- Links a crank at a robot's shoulder to levers at its elbow, and so drives the upper arm.
- Pins: parallel, 600 mm apart.
- Crank end: sealed double-row bearing, 40 mm outside, 17.5 mm wide. Elbow end: the same kind, 47 mm outside, 16 mm wide. Both are centred on the rod's middle plane.
- The crank's side face passes 13 mm from that plane.
- A fixed motor comes within 37 mm of the crank pin's centre, and the turntable below the crank within 34 mm.
- Load: 9.3 kN, pull and push, reversing with every move.
- Workshop dust and weld spatter.
- Make 1,000 a year.

Push decides the section, since a 600 mm strut can buckle. I use an I-section 34 mm wide and 20 mm thick with an 8 mm web. Sideways it has about 9,500 mm⁴, so it buckles at π² × 170,000 × 9,500 / 600² = 44 kN, nearly five times the load. Plain stress is only about 25 MPa at the two small holes in the web, which hold the casting on the mill.

Ductile iron takes reversing pull that grey iron would not, and sand casting gives web and eyes in one piece.

The eyes are 56 and 64 mm across, with about 8 mm of wall round each bearing. The smaller one leaves 9 mm to the motor and 6 mm to the turntable. Both are faced to 22 mm thick, 2 mm clear of the crank. Both bearings go in from the same side against a shoulder, so one set-up bores both seats and holds their distance and parallelism.

The model, in FreeCAD:

```python
"""Parallel rod."""

import math

import FreeCAD as App
import Part
from FreeCAD import Vector

LOWER_ARM = 600
DRAFT, LEAD_IN = 2, 0.5
SNUG = 0.01
CLEAR = {3: 3.4, 4: 4.5, 5: 5.5, 6: 6.6, 8: 9, 10: 11, 12: 13.5, 16: 18}
RADIAL_BEARINGS = {"608": (8, 22, 7), "688": (8, 16, 5), "6000": (10, 26, 8), "6004": (20, 42, 12), "6201": (12, 32, 10),
                   "NJ203": (17, 40, 12), "6800": (10, 19, 5), "6805": (25, 37, 7), "6806": (30, 42, 7), "7004": (20, 42, 12),
                   "3203": (17, 40, 17.5), "3005": (25, 47, 16), "61818": (90, 115, 13), "61820": (100, 125, 13)}
DOUBLE_ROW = ("3203", "3005")


def ring_seat(d):
    """The bore that grips the outer ring of a small bearing."""
    return d - (SNUG if d < 30 else 2 * SNUG)


ROD_EYES = (28, 32)
ROD_HALF = 17
ROD_FACE = 11
ROD_WEB, ROD_TOOLING = 4, [(70, 0), (LOWER_ARM - 70, 0)]  # the holes hold the casting on the mill


def outline(left, right, r, z):
    """The taut line round two circles of radius r, centred at x = left and x = right."""
    a, b = Vector(left, -r, z), Vector(right, -r, z)
    c, d = Vector(right, r, z), Vector(left, r, z)
    return Part.Wire([
        Part.LineSegment(a, b).toShape(),
        Part.Arc(b, Vector(right + r, 0, z), c).toShape(),
        Part.LineSegment(c, d).toShape(),
        Part.Arc(d, Vector(left - r, 0, z), a).toShape(),
    ])


def block(left, right, r, start, end, edge, draft=DRAFT):
    """A cast body that narrows by its draft from start to end, where its edge is rounded."""
    lean = abs(end - start) * math.tan(math.radians(draft))
    body = Part.makeLoft([outline(left, right, r, start), outline(left, right, r - lean, end)], True, True)
    return body.makeFillet(edge, [e for e in body.Edges if abs(e.CenterOfMass.z - end) < 1e-4])


def boss(x, r, start, end):
    """A round cast body that narrows by its draft from start to end."""
    lean = abs(end - start) * math.tan(math.radians(DRAFT))
    return Part.makeCone(r, r - lean, abs(end - start), Vector(x, 0, start), Vector(0, 0, end - start))


def holes(body, points, d, start, end):
    for x, y in points:
        body = body.cut(Part.makeCylinder(d / 2, abs(end - start), Vector(x, y, start), Vector(0, 0, end - start)))
    return body


def countersinks(body, points, d, mouth, start, end):
    for x, y in points:
        body = body.cut(Part.makeCone(mouth / 2, d / 2, (mouth - d) / 2, Vector(x, y, start), Vector(0, 0, end - start)))
    return body


def seats(body, points, d, start, end):
    """Bores with a lead-in at their mouths."""
    body = holes(body, points, d, start, end)
    return countersinks(body, points, d, d + 2 * LEAD_IN, start, end)


def parallel_rod_casting():
    low, high = [block(0, LOWER_ARM, ROD_HALF, 0, end, 2) for end in (-10, 10)]
    skin = low.fuse(high).removeSplitter()
    for s in (1, -1):
        skin = skin.cut(block(48, LOWER_ARM - 48, 10.5, s * 11, s * ROD_WEB, 3, draft=8))
    for x, radius in zip((0, LOWER_ARM), ROD_EYES):
        for end in (-ROD_FACE, ROD_FACE):
            skin = skin.fuse(boss(x, radius, 0, end))
    return skin.removeSplitter()


rod = parallel_rod_casting()
for x, number in zip((0, LOWER_ARM), DOUBLE_ROW):
    _, outside, width = RADIAL_BEARINGS[number]
    rod = seats(rod, [(x, 0)], ring_seat(outside), ROD_FACE, -width / 2)
    rod = holes(rod, [(x, 0)], outside - 5, 0, -ROD_FACE)
rod = holes(rod, ROD_TOOLING, CLEAR[6], -ROD_WEB, ROD_WEB)

result = rod.removeSplitter()
Part.show(result)
```
